Liquid has to get from a tube fitting on the front plate of a flow cell to the quartz cuvette behind it, and out again at the other end. The outlet side is described; the inlet side is the same, turned 180° about the y axis. Datum in mm: the cuvette's centre; x right, y back, z up.

- Starts at (0,0,4.2) and runs up through a gland with a 1.65 bore, from z 5.2 to the gland's top at z 16.5. The 1 mm of tube below the bore is the inner wall of an O-ring's groove.
- Ends at (-14,-27,27), pointing forward, in a socket of 1.65 bore and 1 deep.
- Both joints are permanent and tight at 20 bar.
- The gland's screws, at y ±6.5, have 5 mm heads and must be reachable from above with the capillary in place.
- The cell is drawn forward through an opening that at z 27 spans x -21 to 5.8 and ends at z 33.
- The peaks of a chromatogram must not smear: keep the volume well under the cell's 8 µL.
- Water, methanol, ethanol, acetonitrile.
- 3,000 a year.

Volume decides the bore. The path is about 54 mm long, so 0.2 mm holds 0.031 mm² x 54 mm = 1.7 µL; a bore of 0.5 mm would hold over 10 µL, more than the cell itself. I use 316 capillary of 1.6 mm outside diameter. It withstands the solvents and can be laser-welded at both ends without filler.

Two bends are enough. The tube rises to z 27, turns 90° and runs off at 45° to the left and forward, then turns 45° to point straight at its socket. The slanting run passes the front gland screw 4.6 mm from its axis, so a driver reaches the 5 mm head. A run straight forward would lie right over it.

Both bends have a radius of 4 mm, 2.5 times the diameter. The wall of 0.7 mm keeps the tube from kinking. Above the gland 6.5 mm stays straight, and in front of the last bend 11 mm, so that both ends enter their bores squarely.

The part in OpenSCAD (millimetres):

```openscad
// Cell capillary, outlet side. Origin: middle of the front plate's back,
// 30 in front of the cuvette's centre; x right, y back, z up.

$fn = 96;

CELL_REACH = 30;
PLATE_T = 10;
PORT = [-14, 27];
CUVETTE_L = 8;
SEAL_GAP = 1.2;
SEAL_SEAT = [5.1, 1];
// 1/16 inch capillary
TUBE_D = 1.6;
TUBE_BORE = 0.2;
TUBE_BEND = 4;
BUSH_L = 14;
BUSH_SOCKET = 1;
SEAL_Z = CUVETTE_L / 2 + SEAL_GAP;
GLAND_TIP = SEAL_Z - SEAL_SEAT[1];
eps = 0.01;

x = PORT[0];
z = PORT[1];

// straight lengths between the bends
SLANT_TURN = 45;
SLANT_SETBACK = TUBE_BEND * tan(SLANT_TURN / 2);
RISE = z - GLAND_TIP - TUBE_BEND;
SLANT = -x * sqrt(2) - TUBE_BEND - SLANT_SETBACK;
RUN_OUT = CELL_REACH + x - (BUSH_L - PLATE_T - BUSH_SOCKET) - SLANT_SETBACK;

// straight rod along +z, longer by before and after at its ends
module leg(d, l, before = eps, after = eps) {
    translate([0, 0, -before])
        cylinder(d = d, h = l + before + after);
}

// bend from +z towards +x; children continue from its end
module bend(d, a) {
    translate([TUBE_BEND, 0, 0]) {
        rotate([90, 0, 0])
            rotate([0, 0, 180 - a])
                rotate_extrude(angle = a)
                    translate([TUBE_BEND, 0])
                        circle(d = d);
        rotate([0, a, 0])
            translate([-TUBE_BEND, 0, 0])
                children();
    }
}

// solid rod along the whole path, longer by over at both free ends
module run(d, over = 0) {
    translate([0, CELL_REACH, GLAND_TIP])
        rotate([0, 0, -135]) {
            leg(d, RISE, before = over);
            translate([0, 0, RISE])
                bend(d, 90) {
                    leg(d, SLANT);
                    translate([0, 0, SLANT])
                        rotate([0, 0, 90])
                            bend(d, SLANT_TURN)
                                leg(d, RUN_OUT, after = over);
                }
        }
}

module tubing(d, bore) {
    difference() {
        run(d);
        run(bore, over = eps);
    }
}

tubing(TUBE_D, TUBE_BORE);
```
